- Draws a drone's removable tail onto the end of a boom tube. Tightened and undone by hand, without tools.
- Datum: the joint face between the two halves, z toward the tail.
- Front half: outside thread M27 × 1.5 from z −12 to 0.
- Rear half: collar 24.4 mm across, z 0 to 3, then a 20 mm neck that is free to z 16. The nut goes on from the neck's end before the tail is assembled.
- An O-ring of 18 × 1.5 mm lies in the neck, in a groove 18 mm across at z 4.7. It must keep the nut from shaking loose.
- Load: 45 N of tail load, 100 mm behind the joint.
- Rain, dust, −10 to 45 °C; 400 a year.

All of it is round, and it needs a fine thread concentric with a bore, so I turn it. 7075 aluminium keeps a thin thread strong, and anodising helps it against wear and weather.

The load makes 4.5 N m. Even if the joint tipped on the collar's edge, 12.2 mm from the axis, the nut would pull with 370 N. Its 3 mm lip bears on the collar over about 108 mm², so that is 3.4 MPa.

The nut is 19 mm long. Twelve millimetres are threaded, of which 11 overlap the front half. A relief of 27.4 mm follows, so that the lip reaches the collar before the thread ends. Outside it measures 32 mm, with 2.5 mm of wall over the thread. It is drawn smooth; a knurl would help wet fingers.

The lip's bore is 20.4 mm. It leaves the O-ring 1.2 mm of its 1.5, a squeeze of 20%, which drags on the nut. A chamfer at the bore's inner edge leads the ring in.

The part in CadQuery (millimetres):

```python
"""Coupling nut. z runs toward the tail from the front end of the front half's thread, so the joint face is at z = 12."""

import cadquery as cq

COUPLING_THREAD = 27
THREAD_LENGTH = 12
NECK_D = 20
COLLAR = (24.4, 3)
HAND_NUT = (32, 19)


def turned(*outline):
    """A round piece from its half section (radius, z)."""
    return cq.Workplane("XZ").polyline(outline).close().revolve(360, (0, 0), (0, 1))


JOINT_Z = THREAD_LENGTH
LIP_Z = JOINT_Z + COLLAR[1]
NUT_FROM, NUT_TO = LIP_Z + 3 - HAND_NUT[1], LIP_Z + 3
COUPLING_NUT = ((COUPLING_THREAD / 2, NUT_FROM), (HAND_NUT[0] / 2 - 1, NUT_FROM), (HAND_NUT[0] / 2, NUT_FROM + 1), (HAND_NUT[0] / 2, NUT_TO - 2),
                (HAND_NUT[0] / 2 - 2, NUT_TO), (NECK_D / 2 + 0.2, NUT_TO), (NECK_D / 2 + 0.2, LIP_Z + 0.5), (NECK_D / 2 + 0.7, LIP_Z),
                (COUPLING_THREAD / 2 + 0.2, LIP_Z), (COUPLING_THREAD / 2 + 0.2, LIP_Z - 4), (COUPLING_THREAD / 2, LIP_Z - 4))


def make_coupling_nut():
    return turned(*COUPLING_NUT)


result = make_coupling_nut()
```
